Goods for sale ride on this part, round the mast of a shop robot. Two are stacked on each robot, so 2,000 are needed a year.

Datum: the supporting plate's top face, on the mast's axis.
- The plate is 164 mm across. On it stands a hub, 70 mm across and 14 mm high, with four M4 holes on a 62 mm circle, at 45 degrees to the robot's axes. The lower hub's are tapped; a 77 mm collar clamps the upper tray.
- On the lower plate stand the heads of four M5 screws, at x ±60 and y ±28 mm. They are 9.5 mm across and 2.75 mm high.
- The mast, 50 mm across, passes through.
- Stay within the robot's 380 mm circle.
- Load: 5 kg of goods, and a shopper's 100 N straight down anywhere on the rim.
- Bottles must not slide off when the robot brakes at 1.25 m/s². Chilled ones drip.
- Clerks steady and push the robot by the far side (+y, away from its screen), with a hand from below.
- It is wiped daily and seen from all round.

A visible, washable dish of this size at 2,000 a year suits injection-moulded ABS. It is 364 mm across and 70 mm high, which leaves a 62 mm wall round the goods.

The floor is 3 mm thick. Under it, 28 radial ribs and three rings, 5 mm deep, stiffen it. The ribs pass the screw heads on the lower plate by 1 mm. A lean bends the floor at the plate's edge with 100 N x 98 mm = 9.8 Nm. If the stiff wall spreads that over half the ribs, they see roughly 23 MPa. That is high for ABS, so rim load and sag must be tested.

The middle rises into a boss over the hub, with four countersunk holes, so no screw head stands up among the goods.

Along the far wall a hollow opens downward, up to 27 mm wide and 60 mm high, for the hand. It stands up inside the dish, and at each of its ends is a 6 mm drain. A 3 mm one would be too small: surface tension across a 3 mm hole holds up about 10 mm of water, so beyond the 3 mm floor and the hanging drop some 5 mm would stand in the dish before any drips out. A 6 mm hole holds only 5 mm, less than the floor and its drop. Each side wall also has a 50 x 6 mm slot, formed by a slide.

The part in CadQuery (millimetres):

```python
"""Tray."""

import math
import cadquery as cq

WALL = 3
THIN = 2.5
DRAFT = 1
FINE_DRAFT = 0.6
CLEAR = {2.5: 2.9, 2.9: 3.4, 3: 3.4, 3.5: 4, 4: 4.5, 5: 5.5, 6: 6.6, 8: 9}  # clearance holes, by screw
SIDES = (1, -1)  # right (+x), left


def polar(r, angle):
    """A place on the plan, at an angle from the screen side (-y) toward +x."""
    return r * math.sin(math.radians(angle)), -r * math.cos(math.radians(angle))


def circle_of(d, count, start=0):
    """Even places on a bolt circle, the first at an angle from +x."""
    return [polar(d / 2, 90 + start + 360 * k / count) for k in range(count)]


def both(*places):
    """The places, and their mirror images on the left."""
    return [(side * x, y) for side in SIDES for x, y in places]


TRAY_R = 182
TRAY_H = 70
TRAY_FLOOR = 8
TRAY_BOSS_D = 76
TRAY_BOSS_H = 17
TRAY_BOLTS, TRAY_RIBS, TRAY_SLOT, TRAY_SLOT_Z = circle_of(62, 4, 45), 28, (50, 6), 30
HOLLOW_Y, HOLLOW_R, HOLLOW_H, HOLLOW_ANGLE = 149, 400, 63, 37  # hand hollow along the far wall
DRAIN_D, DRAINS = 6, both(polar(173, 178.5 - HOLLOW_ANGLE))  # in the floor, at the hollow's ends; wide enough to let drips out
MAST_PLATE_D = 164
HUB_D = 70
OUTER_D = 50


def outline(points):
    """A closed sketch through points (x, y) or (x, y, corner radius)."""
    corners = [p[:2] for p in points]
    sketch = cq.Sketch().polygon(corners + corners[:1])
    for x, y, radius in (p for p in points if len(p) > 2):
        sketch = sketch.vertices(cq.selectors.NearestToPointSelector((x, y, 0))).fillet(radius).reset()
    return sketch


def spin(points):
    """Revolves a half section of points (radius, z) about z."""
    return cq.Workplane("XZ").placeSketch(outline(points)).revolve(360, (0, 0, 0), (0, 1, 0))


def hollow_field(inset, top):
    """The hand hollow along a tray's far wall, seen from below."""
    field = (
        cq.Workplane("XY", origin=(0, 0, -1))
        .circle(TRAY_R - WALL / 2 - 0.7 - inset * 0.55)
        .extrude(top + 1, taper=FINE_DRAFT * bool(inset))
    )
    front = (
        cq.Workplane("YX", origin=(0, HOLLOW_Y - HOLLOW_R, top))
        .circle(HOLLOW_R + inset + 1)
        .extrude(top + 1, taper=DRAFT)
    )
    wedge = (
        cq.Workplane("XY", origin=(0, (inset - 1) / math.sin(math.radians(HOLLOW_ANGLE)), -1))
        .polyline([(0, 0), *both(polar(2 * TRAY_R, 180 - HOLLOW_ANGLE))])
        .close()
        .extrude(top + 1, taper=DRAFT)
    )
    return field.cut(front).intersect(wedge)


lean, under, boss = TRAY_H * math.tan(math.radians(FINE_DRAFT)), TRAY_FLOOR - WALL, TRAY_BOSS_D / 2
foot, top = TRAY_R - lean, TRAY_BOSS_H - WALL

tray = spin([
    (OUTER_D / 2 + 0.3, TRAY_BOSS_H), (boss - 0.2, TRAY_BOSS_H, 1.5), (boss, TRAY_FLOOR, 1),
    (foot - WALL, TRAY_FLOOR, 1.5), (TRAY_R - WALL, TRAY_H - 0.6), (TRAY_R - WALL + 0.6, TRAY_H),
    (TRAY_R, TRAY_H), (foot, 0.6), (foot - 0.6, 0), (foot - THIN, 0), (foot - THIN - 0.1, under),
    (HUB_D / 2 + 0.4, under), (HUB_D / 2 + 0.2, top), (OUTER_D / 2 + 0.3, top),
])

# ribs and rings under the floor, narrowing downward
ribs = (
    cq.Workplane("YX", origin=(0, 0, under))
    .polarArray((foot + boss) / 2 - 1.5, 180 / TRAY_RIBS, 360, TRAY_RIBS)
    .rect(foot - boss, 1.8)
    .extrude(under, taper=DRAFT)
)
tray = tray.union(ribs)
for r in (boss - 1, MAST_PLATE_D / 2 - 4, 128):
    tray = tray.union(spin([(r - 0.9, under), (r - 0.8, 0), (r + 0.8, 0), (r + 0.9, under)]))

# hand hollow
above = cq.Workplane("XY", origin=(0, 0, under)).circle(TRAY_R).extrude(TRAY_H)
tray = tray.union(hollow_field(0, HOLLOW_H).intersect(above))
tray = tray.cut(hollow_field(THIN, HOLLOW_H - WALL))

# slots through the side walls
tray = tray.cut(
    cq.Workplane("YZ", origin=(-TRAY_R - 1, 0, TRAY_SLOT_Z)).slot2D(*TRAY_SLOT).extrude(2 * (TRAY_R + 1))
)

# drains
tray = tray.cut(
    cq.Workplane("XY", origin=(0, 0, under)).pushPoints(DRAINS).circle(DRAIN_D / 2).extrude(TRAY_FLOOR - under)
)

# seats for ISO 10642 heads
tray = (
    tray.copyWorkplane(cq.Workplane("XY", origin=(0, 0, TRAY_BOSS_H)))
    .pushPoints(TRAY_BOLTS)
    .cskHole(CLEAR[4], 2 * 1.12 * 4, 90)
)

result = tray
```
